Side armour for a toy fighting robot: it hangs on the robot until a blow throws it off, and a child hangs it back. Make 300,000 a year.

Datum: a point on the robot's flat side wall, x along the robot, y up, mm.
- Two steel studs at x ±11, y 0 hold it to magnets, each with about 1.3 N. Their shanks are 3 across and 1.8 long; their heads, 6 across and 0.6 high, lie in the wall.
- Round each stud the wall has a recess 11 wide and 0.6 deep, with 30° flanks at its two sides. It begins at y 3 and runs down to the wall's foot at y -9.5, where it is open.
- A wheel pin's head, 3.2 across, stands 0.6 out of the wall at x -28, y -1.5. The other wheel's axle is at x 28.
- The robot's deck is at y 7.
- The opponent's hammer comes down from above at 1.4 m/s and must be able to catch it.
- It may stand out 9 at most.

A hammer that falls on the deck would miss armour that ends below it. The rail, 69 x 12 mm, therefore has a lip about 40 mm long that rises to y 7.5, half a millimetre over the deck, where a falling head strikes it.

It is moulded in ABS, which is tough enough to be thrown about, and is 3.4 mm thick. The back is hollowed by 1.8 mm. That leaves a 1.6 mm face, keeps the piece light enough to fly, and clears the wheel pin's head.

At each stud a solid pad fills the hollow and takes the shank in a 2.97 mm hole. Beside the stud's head stand two small keys with 30 degree flanks. They fill the width of the wall's recess and keep the rail level, yet they don't shear under a blow: one from above slides them and the stud's head down the open recess, and one along the robot makes them ride out over its flanks.

The outside has a lattice and two hub rings, sunk 0.4 mm. Everything draws straight in and out, so the mould has no slides.

CAD program (CadQuery, mm):

```python
"""Side rail. x along the robot, y up, z outward."""

import math

import cadquery as cq

DRAFT = 0.6  # on every moulded face deeper than 3
BOTH = (1, -1)
STUD_D, STUD_L, STUD_HEAD = 3, 1.8, (6, 0.6)
KEY_W, KEY_H, KEY_FLANK = 11, 6, 30
W_FRONT_AXLE = 21
W_REAR_AXLE = -35
RAIL_Z, RAIL_H, RAIL_T, RAIL_LIP, RAIL_MAGNET = 10.5, 12, 3.4, (20, 18), 11  # lip: half its length, height of its top
RAIL_L = W_FRONT_AXLE - W_REAR_AXLE + RAIL_H + 1


def armour_key():
    """Two tapered pads beside a stud's head, on an armour's back at z = 0. They keep it level, and ride out under a blow."""
    inner, outer = STUD_HEAD[0] / 2 + 0.3, KEY_W / 2
    return (
        cq.Workplane("YX")
        .pushPoints([(0, s * (inner + outer) / 2) for s in BOTH])
        .rect(KEY_H, outer - inner)
        .extrude(STUD_HEAD[1] - 0.05, taper=KEY_FLANK)
    )


def stud_hole():
    r = STUD_D / 2 - 0.015
    return (
        cq.Workplane("XZ")
        .polyline([(0, 0), (r + 0.2, 0), (r, 0.2), (r, STUD_L + 0.1), (0, STUD_L + 0.1)])
        .close()
        .revolve(360, (0, 0), (0, 1))
    )


half, top = RAIL_LIP[0], RAIL_LIP[1] - RAIL_Z
rail = cq.Workplane("XY").slot2D(RAIL_L, RAIL_H).extrude(RAIL_T, taper=DRAFT)

# the lip that a hammer strikes
lip = (
    cq.Workplane("XY")
    .polyline([(-half - 2, RAIL_H / 2 - 0.5), (half + 2, RAIL_H / 2 - 0.5), (half, top), (-half, top)])
    .close()
    .extrude(RAIL_T - 0.6)
)
pocket = cq.Workplane("XY").slot2D(RAIL_L - 2.8, RAIL_H - 2.8).extrude(RAIL_T - 1.6)
rail = rail.union(lip).cut(pocket)

for x in (-RAIL_MAGNET, RAIL_MAGNET):
    block = cq.Workplane("XY").center(x, 0).rect(KEY_W, KEY_H).extrude(RAIL_T - 1.6)
    rail = (
        rail.union(block)
        .union(armour_key().translate((x, 0, 0)))
        .cut(stud_hole().translate((x, 0, 0)))
    )

# lattice and hub marks
lattice = cq.Workplane("XY", origin=(0, 0, RAIL_T))
for k in range(-8, 9):
    for s in BOTH:
        x, y = 2.8 * k, s * (2.4 - 0.4 * (-1) ** k)
        tip = 1.6 * s * (-1) ** k
        side = 1.6 * math.sqrt(3) / 2
        lattice = lattice.polyline([(x, y + tip), (x - side, y - tip / 2), (x + side, y - tip / 2)]).close()
lattice = lattice.extrude(-0.4)
hubs = (
    cq.Workplane("XY", origin=(0, 0, RAIL_T))
    .rarray(W_FRONT_AXLE - W_REAR_AXLE, 1, 2, 1)
    .circle(3)
    .circle(1.5)
    .extrude(-0.4)
)

result = rail.cut(lattice).cut(hubs)
```
